An M8 nut, 13 mm across flats and 6.8 mm high, lifts one end of a 3D printer's axis as its screw turns, and two pieces that meet at its mid-height must keep it from turning and carry up to 13 N. From the screw's axis, flat side plates stand at y = ±7 and bolt through with M4 at x = ±7.5, 9 mm above and below the nut's middle; a block begins at x = 12.5, and the carriage must be stopped at x = −13.5, at worst with 44 N. Indoor use, 200 pieces a year.

One shape can serve above and below the nut, so I design half of a symmetrical housing. It's 14 mm thick, to fill the space between the plates, and 18 mm high, which puts the bolts at mid-height. Its inner end lies at x = −13.5 as the carriage's stop; the other end keeps 0.3 mm clear of the block.

The nut's recess is a diamond that holds four of its flats. The other two face the side plates, where there's no room for a wall. Each half is recessed 3.5 mm, so the pair gives the nut 0.2 mm of height to spare and closes face to face. The weight always rests one way and takes up that play.

An 8.8 mm hole clears the screw. It leaves 0.9 mm of wall to the bolt holes, thin, but the bolts work mainly by clamping.

I print it in ABS with the recess facing up, so its floor and flats need no support.

CAD program (FreeCAD, mm):

```python
"""Nut trap. Half of the trap for the M8 lift nut."""

import math
import FreeCAD as App
import Part
from FreeCAD import Vector

M4_HOLE = 4.4
LEAD_IN = 0.4
POCKET_PLAY = 0.3
M8_NUT_AF, M8_NUT_H = 13, 6.8
BOLT_Z = 9  # the bolts lie this far above and below the nut's middle
TRAP_IN, TRAP_OUT, TRAP_W, TRAP_H, LIFT_HOLE = 13.5, 12.5, 14, 18, 8.8
TRAP_BOLT_X = 7.5
Y, Z = Vector(0, 1, 0), Vector(0, 0, 1)
SIDES = (-1, 1)


def lead_in(at, way, d):
    return Part.makeCone(d / 2 + LEAD_IN, d / 2 - LEAD_IN, 2 * LEAD_IN, at, way)


def hole(at, way, depth, d=M4_HOLE):
    """A through hole with a lead-in at both mouths."""
    return Part.makeCylinder(d / 2, depth, at, way).multiFuse(
        [lead_in(at, way, d), lead_in(at + way * depth, way * -1, d)]
    )


flats = M8_NUT_AF + POCKET_PLAY
corner = flats / math.sqrt(3)

trap = Part.makeBox(TRAP_IN + TRAP_OUT - POCKET_PLAY, TRAP_W, TRAP_H, Vector(-TRAP_IN, -TRAP_W / 2, 0))
trap = trap.makeChamfer(LEAD_IN, [e for e in trap.Edges if e.BoundBox.ZLength > TRAP_H / 2])
trap = trap.cut(hole(Vector(0, 0, 0), Z, TRAP_H, LIFT_HOLE))

# holds four flats of the nut
outline = Part.makePolygon([
    Vector(corner, 0, 0),
    Vector(0, flats, 0),
    Vector(-corner, 0, 0),
    Vector(0, -flats, 0),
    Vector(corner, 0, 0),
])
trap = trap.cut(Part.Face(outline).extrude(Z * (M8_NUT_H / 2 + 0.1)))

for end in SIDES:
    trap = trap.cut(hole(Vector(end * TRAP_BOLT_X, -TRAP_W / 2, BOLT_Z), Y, TRAP_W))

result = trap.removeSplitter()
Part.show(result)
```
